Each propeller blade swings on an upright post, 19 mm from the rotor's axis, so that it can fold. Design that post: 1,600 a year.

It stands in an aluminium yoke 6.5 mm thick. Above the yoke come a 1 mm plastic washer, the 5 mm thick blade root, a second 1 mm washer and a disc spring 0.65 mm high when fitted. A 1.52 mm cap plate lies on top and must be held down to the post. The bores in yoke, blade and washers will follow your diameters; the blade root is 24 mm wide and needs most of that for itself.

At 5,400 rpm the blade pulls outward with 1,100 N, midway up its root. The blade turns by hand about 90° each way. Expect rain and fertiliser dust.

The blade pulls 3.5 mm above the yoke, so the foot sees 1,100 N x 3.5 mm = 3.9 N m. I want the yoke to take this directly, with the cap screw only keeping the cap.

The post is 8 mm round where the blade turns, which leaves 16 mm of the root's width. Below a shoulder, a 7.02 mm foot is pressed 6 mm deep into a 7 mm hole. With the tapping hole taken off, the foot's section modulus is about 32 mm³ and the stress about 119 MPa, roughly half the yield of 303 stainless steel. That steel also turns freely and resists the wet and the dust.

The upper part is 7.65 mm high, exactly the stack of washers, root and fitted spring, so tightening the cap can't clamp the blade. An M4 thread from the top holds the cap. Small chamfers lead the foot into the yoke and the blade onto the post.

The part in FreeCAD (millimetres):

```python
"""Pivot post. The yoke takes the blade's pull of 1100 N straight from it; the screw in its top only keeps the cap. z = 0 is its shoulder."""

import FreeCAD as App
import Part
from FreeCAD import Vector

PITCH = {2.5: 0.45, 3: 0.5, 4: 0.7, 5: 0.8, 6: 1}
LEAD = 0.5
SHAFT_PRESS = 0.02
YOKE_T = 6.5
PIVOT_D = 8
PIVOT_FOOT = 7
PIVOT_THREAD = 7.6
NIP_WASHER, NIP_DISC = (18, 8.4, 1), (16, 8.2, 0.4, 0.65)  # DIN 2093 C: 0.9 high when free, it nips the root with 130 N, for about 0.3 N m
ROOT_T = 5
PIVOT_H = ROOT_T + 2 * NIP_WASHER[2] + NIP_DISC[3]


def drilled(d, depth):
    return Part.makeCylinder(d / 2, depth, Vector(0, 0, -depth))


def tapped(d, depth):
    return drilled(d, depth).fuse(drilled(d - PITCH[d], depth + 3 * PITCH[d])).removeSplitter()


def turned(*points):
    """A round piece, from the (radius, z) points of half its section."""
    corners = [Vector(r, 0, z) for r, z in points]
    half = Part.Face(Part.makePolygon(corners + corners[:1]))
    return half.revolve(Vector(0, 0, 0), Vector(0, 0, 1), 360)


def pivot_section():
    foot, r, end = (PIVOT_FOOT + SHAFT_PRESS) / 2, PIVOT_D / 2, LEAD - YOKE_T
    return [(foot - 0.3, end), (foot, end + LEAD), (foot, 0), (r, 0), (r, PIVOT_H - 0.3), (r - 0.3, PIVOT_H)]


post = turned((0, LEAD - YOKE_T), *pivot_section(), (0, PIVOT_H))
post = post.cut(tapped(4, PIVOT_THREAD).translated(Vector(0, 0, PIVOT_H)))

result = post.removeSplitter()
Part.show(result)
```
